Join a servo motor to the back of a reducer inside a robot's wrist. The two must share one axis, and the reducer's grease must not get out past the joint.

With the motor's flange face at z = 0, the reducer's back face is at z 15. The motor has a spigot of 70, 3 high, and four M6 screws on a 90 circle, put in from its own side. The reducer has a bore of 131 in its back, free for 3 mm before the turning carrier, and four M5 threads on a 146 circle, at 0, 90, 180 and 270°. An input gear with a 32 hub passes through the middle.

The whole drive slides into the wrist through a bore of 160. Peak motor torque is 14.4 N m and the motor weighs 4.7 kg. Keep it light, as it rides at the arm's end. 200 a year.

This is an adapter with a spigot fit on each side, so I turn it from 6061-T6. Aluminium saves weight, and the load is small: 14.4 / (4 x 0.073) = 49 N on each M5 screw.

The disc is 157 mm across, which leaves 1.5 mm all round in the wrist's bore. It is 15 mm thick, as the gap demands. On the reducer's side a 2 mm step of 130.96 mm centres it. On the motor's side a 70 mm recess, 4 deep, takes the spigot. A 42 mm hole clears the gear's hub by 5 mm.

The M5 heads are sunk 6 mm into the motor's side. The M6 threads for the motor lie inside the step, where the plate is 17 mm thick. They are 12 deep and blind, with about 1 mm left beyond the drill's tip, so no grease can follow them. The spigots have play and don't seal, so liquid gasket goes on both flat faces, in a ring inside the screws.

The model, in CadQuery:

```python
"""J6 motor plate."""

import math
import cadquery as cq

LEAD_IN = 1
PLAY = 0.04
COARSE = {3: 0.5, 4: 0.7, 5: 0.8, 6: 1, 8: 1.25, 10: 1.5, 12: 1.75, 16: 2, 20: 2.5}
TAP_DRILL = {3: 2.5, 4: 3.3, 5: 4.2, 6: 5, 8: 6.8, 10: 8.5, 12: 10.2, 16: 14, 20: 17.5}
CLEAR = {3: 3.4, 4: 4.5, 5: 5.5, 6: 6.6, 8: 9, 10: 11, 12: 13.5, 16: 17.5}
DRILL_POINT = 140

MOTOR_PILOT, MOTOR_CIRCLE, MOTOR_SCREW = 70, 90, 6
J6_FACE, J6_LENGTH, J6_CARRIER = 209, 69, 130
PILOT_DEEP = 4
J6_MOTOR_FACE = 125
J6_PLATE_D, J6_PLATE_CIRCLE = 157, 146
J6_PLATE_BORE, CHAMFER = 42, 0.5


def drill_tip(d, point=DRILL_POINT):
    return d / 2 / math.tan(math.radians(point / 2))


J6_PLATE_HIGH, J6_PLATE_SUNK = J6_FACE - J6_LENGTH - J6_MOTOR_FACE, 6

# The turned section, with a pilot recess in its lower face
bore, pilot, rim = J6_PLATE_BORE / 2, MOTOR_PILOT / 2, J6_PLATE_D / 2
spigot, top = (J6_CARRIER + 1 - PLAY) / 2, J6_PLATE_HIGH + 2
plate = (
    cq.Workplane("XZ")
    .polyline([
        (bore, PILOT_DEEP),
        (pilot, PILOT_DEEP),
        (pilot, LEAD_IN),
        (pilot + LEAD_IN, 0),
        (rim - CHAMFER, 0),
        (rim, CHAMFER),
        (rim, J6_PLATE_HIGH),
        (spigot, J6_PLATE_HIGH),
        (spigot, top - CHAMFER),
        (spigot - CHAMFER, top),
        (bore + CHAMFER, top),
        (bore, top - CHAMFER),
    ])
    .close()
    .revolve(360, (0, 0, 0), (0, 1, 0))
)

# Screw seats and screw holes
plate = (
    plate.faces("<Z")
    .workplane(origin=(0, 0, 0))
    .polarArray(J6_PLATE_CIRCLE / 2, 0, 360, 4)
    .cboreHole(CLEAR[5], 9, J6_PLATE_SUNK)
)

# Motor threads
thread_deep = 12
drill = TAP_DRILL[MOTOR_SCREW]
drill_deep = thread_deep + 3 * COARSE[MOTOR_SCREW]
thread = (
    cq.Workplane("XZ")
    .polyline([
        (0, -0.5),
        (MOTOR_SCREW / 2, -0.5),
        (MOTOR_SCREW / 2, thread_deep),
        (drill / 2, thread_deep),
        (drill / 2, drill_deep),
        (0, drill_deep + drill_tip(drill)),
    ])
    .close()
    .revolve(360, (0, 0, 0), (0, 1, 0))
    .val()
)
threads = (
    cq.Workplane("XY")
    .polarArray(MOTOR_CIRCLE / 2, 45, 360, 4)
    .eachpoint(lambda loc: thread.moved(loc))
)

result = plate.cut(threads)
```
